- One of a pair of plates that hold up a rail with computer screens. The pair stands 66 mm apart and may be tied together anywhere.
- Coordinates: distance out from the cradle's wall, then height above the floor.
- Root: a channel between the plates, with M8 threads at (27, 622) and (27, 726). Screw heads on the wall stand out to 10 mm.
- Top: a channel with M8 threads at (292, 1277) and (347, 1277), under a rail whose underside is at 1,299 mm.
- A diagonal stay is held by an M10 bolt at (312, 1166).
- Share of each plate: 6 kg, centred near 1,393 mm, at 0.8 g sideways and 1.4 g down.
- The driver looks past it, so it shouldn't seem heavy.
- 240 a year.

Shaking screens are a matter of stiffness. The root takes 47 N x 0.72 m + 82 N x 0.29 m = 58 N m, which is only 560 N on each of its two screws.

- **Form:** the plate slopes outward at about 45° from the wall, then turns up to the rail. It is laser-cut from 6 mm S235, with no bends.
- **Windows:** three openings leave chords about 30 mm wide. In the sloping part the root moment puts some 3 MPa in them, so the metal taken out isn't missed.
- **Ties:** seven 9 mm holes take spacers to the second plate, mostly at the corners, where chords meet. Two thin plates then act as one deep post sideways.
- **Clearances:** the edge starts 12 mm from the wall, past the screw heads, and ends 6 mm under the rail.
- **Stay:** one 11 mm hole.

Both plates of a pair are the same piece, and so are both uprights.

The model, in build123d:

```python
"""Upright plate."""

import math
from typing import NamedTuple
from build123d import *

CLEAR = {3: 3.4, 4: 4.5, 5: 5.5, 6: 6.6, 8: 9, 10: 11, 12: 13.5}
CRADLE_T = 5
GRID = 40
FRAME_T = 6
SADDLE_BOLT = 22
UPRIGHT = [(12, 598), (56, 598), (346, 897), (384, 1176), (362, 1293), (277, 1293), (296, 1166), (248, 956), (40, 768), (12, 746)]
UPRIGHT_WINDOWS = [[(70, 660), (304, 900), (268, 931), (70, 751)], [(282, 968), (320, 936), (351, 1156), (324, 1150)], [(324, 1186), (350, 1192), (337, 1260), (310, 1260)]]
UPRIGHT_SPACERS, STAY_SPACER = [(368, 1176), (331, 906), (263, 949), (149, 848), (201, 772), (53, 756), (53, 621)], (312, 1166)
UPRIGHT_ROOT_Z, UPRIGHT_TOP_D = (622, 726), (292, 347)
RAIL_Z = 1339
X, Y, Z = Vector(1, 0, 0), Vector(0, 1, 0), Vector(0, 0, 1)


def sin(degrees):
    return math.sin(math.radians(degrees))


def cos(degrees):
    return math.cos(math.radians(degrees))


def tan(degrees):
    return math.tan(math.radians(degrees))


def at(point, z=Z, x=None):
    """A place whose z points the given way. A screw's place is the face under its head, with z toward the driver."""
    return Location(Plane(point, x_dir=x, z_dir=z))


def rounded(points, r):
    return [(p[0], p[1], r) for p in points]


def outline(points):
    """A flat face through the corners (x, y) or (x, y, radius)."""
    spots, corners, edges = [Vector(p[0], p[1]) for p in points], [], []
    for k, (point, here) in enumerate(zip(points, spots)):
        back, on = (spots[k - 1] - here).normalized(), (spots[(k + 1) % len(spots)] - here).normalized()
        r, half = point[2] if len(point) > 2 else 0, back.get_angle(on) / 2
        corners.append((here + back * r / tan(half), here + (back + on).normalized() * (r / sin(half) - r), here + on * r / tan(half)) if r else (here,))
    for corner, following in zip(corners, corners[1:] + corners[:1]):
        if len(corner) == 3:
            edges.append(Edge.make_three_point_arc(*corner))
        if (following[0] - corner[-1]).length > 1e-6:
            edges.append(Edge.make_line(corner[-1], following[0]))
    return Face(Wire(edges))


def bore(places, section):
    """Cuts a hole of the half section (radius, depth) under each place."""
    points = [(0, -section[0][1]), *[(r, -depth) for r, depth in section], *([(0, -section[-1][1])] if section[-1][0] else [])]
    tool = Solid.revolve(Plane.XZ * outline(points), 360, Axis.Z)
    add([tool.moved(place) for place in places], mode=Mode.SUBTRACT)


def holes(places, d, depth):
    bore(places, [(d / 2, 0), (d / 2, depth)])


class Side(NamedTuple):
    """One flat of a sheet-metal piece. u and v lie in its face, the metal lies behind it, and root is where a bend ends."""
    origin: Vector
    u: Vector
    v: Vector
    out: Vector
    t: float
    root: tuple = ()

    def point(self, u, v, lift=0):
        return self.origin + self.u * u + self.v * v + self.out * lift

    def places(self, spots, lift=0):
        return [at(self.point(u, v, lift), self.out, self.u) for u, v in spots]

    def face(self, points):
        return Plane(self.origin, x_dir=self.u, z_dir=self.u.cross(self.v)) * outline(points)


def panel(side, points, folds=None, radius=None):
    """Adds one flat, drawn to the sharp corners of its bends, and returns the sides that these bends begin.

    folds: {number of the edge: angle} or {number: (angle, short at its start, short at its end)}; a positive angle folds away from the face.
    On a new side, u is the piece's own coordinate along the bend and v the distance from the corner; its points run from low u to high u.
    """
    t, r, first = side.t, radius or side.t, len(side.root) // 2
    points = [*side.root[:1], *points, *side.root[1:]]
    folds = {k + first: f if isinstance(f, tuple) else (f, 0, 0) for k, f in (folds or {}).items()}
    spots, count = [Vector(p[0], p[1]) for p in points], len(points)
    sense = math.copysign(1, sum(a.cross(b).Z for a, b in zip(spots, spots[1:] + spots[:1])))
    ways = [(spots[(k + 1) % count] - spots[k]).normalized() for k in range(count)]
    outs = [way.cross(Z) * sense for way in ways]
    backs = [(r + t * (folds[k][0] > 0)) * tan(abs(folds[k][0]) / 2) if k in folds else 0 for k in range(count)]
    flat = []
    for k, spot in enumerate(spots):
        if backs[k] or backs[k - 1]:
            spot = spot + (ways[k] * backs[k - 1] - ways[k - 1] * backs[k]) / -ways[k].dot(outs[k - 1])
        flat.append((spot.X, spot.Y, *points[k][2:]))
    extrude(side.face(flat), t, dir=-side.out)
    sides = []
    for k, (angle, short_a, short_b) in folds.items():
        along, away = (side.u * w.X + side.v * w.Y for w in (ways[k], outs[k]))
        a = side.point(*flat[k][:2]) + along * (short_a or 0.5 * ((k - 1) % count in folds))
        b = side.point(*flat[(k + 1) % count][:2]) - along * (short_b or 0.5 * ((k + 1) % count in folds))
        axis = Axis(a + side.out * (-r - t if angle > 0 else r), side.out.cross(away) * angle)
        revolve(Face(Wire.make_polygon([a, b, b - side.out * t, a - side.out * t])), axis, abs(angle))
        u = along * math.copysign(1, max(along, key=abs))
        corner = a + away * backs[k]
        root = tuple((p, backs[k]) for p in sorted((a.dot(u), b.dot(u))))
        sides.append(Side(corner - u * corner.dot(u), u, away * cos(angle) - side.out * sin(angle), side.out * cos(angle) + away * sin(angle), t, root))
    return sides


def windows(side, outlines):
    """Cuts outlines through one flat."""
    add([Solid.extrude(side.face(points), side.out * -side.t) for points in outlines], mode=Mode.SUBTRACT)


def pierce(side, d, spots):
    holes(side.places(spots), d, side.t)


RAIL_UNDER = RAIL_Z - GRID


def upright_saddle_spots():
    return [(CRADLE_T + SADDLE_BOLT, z) for z in UPRIGHT_ROOT_Z] + [(d, RAIL_UNDER - SADDLE_BOLT) for d in UPRIGHT_TOP_D]


shape = UPRIGHT
lights = UPRIGHT_WINDOWS
spots = UPRIGHT_SPACERS + upright_saddle_spots()
wide = [STAY_SPACER]

face = Side(X * FRAME_T / 2, Y, Z, X, FRAME_T)
with BuildPart() as part:
    panel(face, rounded(shape, 8))
    windows(face, [rounded(light, 5) for light in lights])
    pierce(face, CLEAR[8], spots)
    if wide:
        pierce(face, CLEAR[10], wide)

result = part.part
```
